A small fork holds a component by its leads while they are cut below and the part is carried to the next tool. This is the fork's sprung half. It rides on the cutter's lever, held by an M6 pivot screw 26 mm behind the middle of the leads' row and a 3 mm pin 42 mm behind it, 2 mm to the side away from the fixed face. The row runs toward the screw. When the lever closes, it presses the leads on a fixed flat face that lies 0.35 mm beyond the row's centre line. The two or three leads are 0.45 to 0.7 mm thick, with spans of 2.5 or 5 mm. They need at least 5 N, and over 20 N would mark them. The gap above the lever is 2.1 mm. 100 a year.

One flat piece does the gripping and the springing. It is laser-cut from 2 mm spring steel 301, which just fits the 2.1 mm gap and needs no hardening after cutting.

The rear is a wide plate with a 6.2 mm hole for the screw and a 3 mm hole for the pin, so it follows the lever without turning on it. The larger hole leaves the screw 0.1 mm of play each way, and about the pin that is 0.1 x 42 / 16 = 0.26 mm at the leads, enough to lose the grip on thin ones. So the screw must be tightened with the lever shut and a 0.02 mm foil held between the head and the fixed face. From there a leaf 1.2 mm wide runs forward to a stiffer head. Five V-grooves, 0.3 mm deep and 1.25 mm apart, keep the leads at their span.

Closed, the head's face stops 0.02 mm short of the fixed one, so the wire itself bends the leaf: by about 0.17 mm for thin leads and 0.43 mm for thick ones. The head tilts as the leaf bends, so only the lead nearest the leaf is pinched. The others stay in their grooves, up to 0.2 mm loose. The fillets at the leaf's root take about 0.75 mm off the length that bends. At the pinched lead the leaf gives 0.023 mm for each newton with a span of 5 mm, and 0.029 mm with 2.5 mm, which makes roughly 5.5 to 19 N.

A leaf 1.4 mm wide would make 9 to 30 N, and would mark thick leads. The force goes with the cube of the width, so each leaf is measured: over 1.22 mm it is stoned down, and under 1.17 mm it is scrap. At its root that is 19 x 16.5 / 0.48 = 653 N/mm², well within spring-hard 301. Whether a component pinched by one lead stays straight through the cut and the carry must be tried on the first piece.

The model, in FreeCAD:

```python
"""Fork spring. The fork's sprung half rides on the cutter's lever. Its grooves press the leads toward the fixed face as the lever shuts.
x = 0 is the centre line of the leads' row, y = 0 its middle, and z = 0 the level of the cut."""

import math
import FreeCAD as App
import Part
from FreeCAD import Vector

UP = Vector(0, 0, 1)


def outline(z, corners):
    """A face at level z through corners (u, v), or (u, v, radius) where one is rounded."""
    points = [Vector(corner[0], corner[1], z) for corner in corners]
    bends = []
    for i, corner in enumerate(corners):
        point = points[i]
        if len(corner) == 2:
            bends.append([point])
            continue
        radius = corner[2]
        before = (points[i - 1] - point).normalize()
        after = (points[(i + 1) % len(points)] - point).normalize()
        half = before.getAngle(after) / 2
        setback = radius / math.tan(half)
        middle = point + (before + after).normalize() * (radius / math.sin(half) - radius)
        bends.append([point + before * setback, middle, point + after * setback])
    edges = []
    for i, bend in enumerate(bends):
        edges.append(Part.LineSegment(bends[i - 1][-1], bend[0]).toShape())
        if len(bend) == 3:
            edges.append(Part.Arc(*bend).toShape())
    return Part.Face(Part.Wire(edges))


LEAD_Y, GROOVE_ANGLE = (-2.5, -1.25, 0, 1.25, 2.5), 120  # two or three leads of 0.45 to 0.7, of 2.5 or 5 span, stand in a row along y, each in a V-groove of its own


def lead_grooves(face, way, depth, z):
    """The V-grooves in a gripping face at x = face, sunk toward way."""
    half = depth * math.tan(math.radians(GROOVE_ANGLE / 2))
    return [
        outline(z[0], [(face, y - half), (face + way * depth, y), (face, y + half)]).extrude(UP * (z[1] - z[0]))
        for y in LEAD_Y
    ]


FORK_T = 2
FORK_Z = 5.2
FORK_FACE = 0.35
FORK_GROOVE = 0.3
FORK_LEAF = (-2.5, -1.3, 19)  # back, front and root; the grip goes with the cube of its width
FORK_PIN_AT = (-2, 42)
NIPPER_PIVOT = 26

(back, front, root), face, low = FORK_LEAF, FORK_FACE - 0.02, FORK_Z - 0.1
spring = outline(low, [(face, -4), (face, 4), (front, 5.5, 1.5), (front, root, 1.5), (6, root, 2), (6, 32), (3, 47), (-7, 47), (-7, root, 2), (back, root, 1.5), (back, -4)]).extrude(UP * FORK_T)
for groove in lead_grooves(face, -1, FORK_GROOVE, (low, low + FORK_T)):
    spring = spring.cut(groove)
spring = spring.cut(Part.makeCylinder(6.2 / 2, FORK_T, Vector(0, NIPPER_PIVOT, low)))
spring = spring.cut(Part.makeCylinder(3 / 2, FORK_T, Vector(*FORK_PIN_AT, low)))

result = spring
Part.show(result)
```
